A humanoid's head nods on one small drive and turns on another, and this bracket links the two. Datum is the centre of the nodding drive, which lies across, 48 mm in diameter and 48 mm long. Its output face is 24 mm to the side, with a 14 mm pilot and six M3 threads on a 26 mm circle. The turning drive stands upright above, 48 mm in diameter, with its underside 34 mm over the datum. It has a 12 mm journal below, and four M2.5 screws come down through it on a 43 mm circle. The nod is 40° each way with a peak of 24 N m; the head weighs about 1.5 kg. Twenty a year.

The two faces stand at right angles and only one side of the nodding drive turns, so a simple angle does it: an upright on the output and a shelf over the drive, both 6 mm thick. The shelf's underside is at 28 mm, which clears the drive's body by 4 mm.

The upright is 36 mm wide. If the drive gives its full 24 N m against a blocked head, bending in its plane above the screws is 24,000 / (6 × 36² / 6) = 18.5 MPa, so one side is enough.

The upright is bored 14.04 mm on the pilot, with six sunk M3 screws. The shelf is bored 12.04 mm for the journal and tapped right through for the four M2.5 screws. I mill it from a 7075 block; bent sheet would not hold the two bores square enough without machining afterwards.

The part in CadQuery (millimetres):

```python
"""Head carrier."""

import math
import cadquery as cq

SLIP = 0.04
LEAD = 0.3  # lead-in chamfer
CLEAR = 3.4
COUNTERBORE = 6.2

# The joint unit
od = 48
length = 48
hub = 14  # pilot on the output face
out_pcd = 26
out_holes = 6
tie_pcd = 43
tie_m = 2.5
ties = 4
journal = 12

thick = 6
grip = 3
half_width = 18
top = 34
face = length / 2  # from the pitch axis
front = face + thick

# Upright plate on the output face
carrier = (
    cq.Workplane("YZ", origin=(face, 0, 0))
    .moveTo(-half_width, 0)
    .threePointArc((0, -half_width), (half_width, 0))
    .lineTo(half_width, top)
    .lineTo(-half_width, top)
    .close()
    .extrude(thick)
)

# Top plate, with sides tangent to its round end
a = math.atan2(half_width, front) + math.acos(od / 2 / math.hypot(front, half_width))
u, v = od / 2 * math.cos(a), od / 2 * math.sin(a)
pad = (
    cq.Workplane("XY", origin=(0, 0, top - thick))
    .moveTo(u, v)
    .threePointArc((-od / 2, 0), (u, -v))
    .lineTo(front, -half_width)
    .lineTo(front, half_width)
    .close()
    .extrude(thick)
)
carrier = carrier.union(pad)

# Pilot bore and screw holes of a link that sits on an output
carrier = (
    carrier.copyWorkplane(cq.Workplane("YZ", origin=(front, 0, 0)))
    .hole(hub + SLIP)
    .edges(cq.selectors.NearestToPointSelector((face, 0, 0)))
    .chamfer(LEAD)
    .copyWorkplane(cq.Workplane("YZ", origin=(front, 0, 0)))
    .polarArray(out_pcd / 2, 0, 360, out_holes)
    .cboreHole(CLEAR, COUNTERBORE, thick - grip)
)

# Pilot bore and tapped holes of a link that carries a unit by its back
carrier = (
    carrier.copyWorkplane(cq.Workplane("XY", origin=(0, 0, top)))
    .hole(journal + SLIP)
    .edges(cq.selectors.NearestToPointSelector((0, 0, top)))
    .chamfer(LEAD)
    .copyWorkplane(cq.Workplane("XY", origin=(0, 0, top)))
    .polarArray(tie_pcd / 2, 180 / ties, 360, ties)
    .hole(tie_m)
)

result = carrier
```
